The plate joins a pot gripper to a rotary union on a robot's wrist, and should be light. 1,500 a year; damp, with soil.

Datum: the union's axis; x toward the gripper.
- Union: a 62 mm disc to rest on, with a 44 mm hub standing through it. M3 screws come up through the disc on a 53 mm circle, at ±42° and ±76° from x.
- The plate must go on from the front, with the hub already in place.
- Gripper body: sits on top, from x = 87 to 113 and 36 mm wide, held by two M4 screws from below at (100, ±11).
- Four air fittings, 8 mm round, and two tubes join union and gripper along x, their axes 2.35 mm above the disc. Their port blocks are 23.6 mm wide and end at x = 31 and x = 91. Nothing of the lines may stand above the plate.
- Load: a 1 kg pot at x = 166, plus about 0.4 kg of gripper.

Fitting from the front makes the plate a fork. Two prongs slide round the hub with 0.2 mm of play and carry the four M3 threads. Between hub and gripper, a slot 24 mm wide runs to x = 92. The fittings and tubes lie sunk in it, no higher than the plate's top.

I take 6061-T6, 6.35 mm thick, for low weight. At the disc's edge, pot and gripper make about 1.7 N m on two rails 21 mm wide each, or some 6 MPa. Stiffness matters more: the pot's 10 N bends the plate by about 0.2 mm at the pot. The thickness also gives the M3 screws ample thread. The outside tapers toward the gripper to save mass. The plate is laser-cut, drilled, tapped, tumbled and anodised.

The model, in FreeCAD:

```python
"""Gripper plate. Its fork slides round the hub of the swivel, the rotary union; the air lines lie sunk in its slot. z = 0 is its underside, on the union's disc."""

import math
import FreeCAD as App
import Part
from FreeCAD import Vector

PLATE_SHEET = 6.35
CLEARANCE = {2.5: 2.9, 3: 3.4, 4: 4.5, 5: 5.5, 6: 6.6, 12: 13.5}
SWIVEL_HUB = 44
SWIVEL_PCD = 53
SWIVEL_ANGLES = (-76, -42, 42, 76)
GRIPPER_SCREWS = [(100, -11), (100, 11)]  # from below, into the gripper's underside
PLATE_EDGE = [(3.5, 27.5, 5), (42, 23, 10), (105, 16, 8)]  # the left half of the forked plate, as circles
PLATE_SLOT = (12, 92, 3)  # half width, end and corner radius of the slot in which the air lines lie
PORT_PLAY = 0.2


def polar(radius, angle):
    return radius * math.cos(math.radians(angle)), radius * math.sin(math.radians(angle))


def hull(circles):
    """Arcs and their tangents round circles (u, v, radius), anticlockwise; a negative radius is hollow."""
    circles = [(Vector(u, v, 0), r) for u, v, r in circles]
    normals = []
    for (a, ra), (b, rb) in zip(circles, circles[1:] + circles[:1]):
        normals.append(math.degrees(math.atan2((b - a).y, (b - a).x) - math.acos((ra - rb) / (b - a).Length)))
    edges = []
    for k, (centre, r) in enumerate(circles):
        start, end = normals[k - 1], normals[k]
        sweep = (end - start) % 360 if r > 0 else -((start - end) % 360)
        arc = [centre + Vector(*polar(r, start + sweep * part), 0) for part in (0, 0.5, 1)]
        following, radius = circles[(k + 1) % len(circles)]
        edges += [Part.Arc(*arc).toShape(), Part.LineSegment(arc[2], following + Vector(*polar(radius, end), 0)).toShape()]
    return Part.Wire(edges)


def holes(points, diameter, depth):
    """Round holes, as cylinders to cut away."""
    return [Part.makeCylinder(diameter / 2, depth, Vector(x, y, 0)) for x, y in points]


def flat(outline, cut_outs, thickness):
    plate = Part.Face(outline).extrude(Vector(0, 0, thickness))
    return plate.cut(cut_outs)


PLATE_SCREWS = [polar(SWIVEL_PCD / 2, angle) for angle in SWIVEL_ANGLES]

half, end, r = PLATE_SLOT
hub = SWIVEL_HUB / 2 + PORT_PLAY
left = [*PLATE_EDGE[::-1], (0, 0, -hub), (math.ceil(math.sqrt((hub + r) ** 2 - (half + r) ** 2)), half + r, r), (end - r, half - r, -r)]
outline = hull(left + [(x, -y, radius) for x, y, radius in left[::-1]])

result = flat(outline, holes(PLATE_SCREWS, 3, PLATE_SHEET) + holes(GRIPPER_SCREWS, CLEARANCE[4], PLATE_SHEET), PLATE_SHEET)
Part.show(result)
```
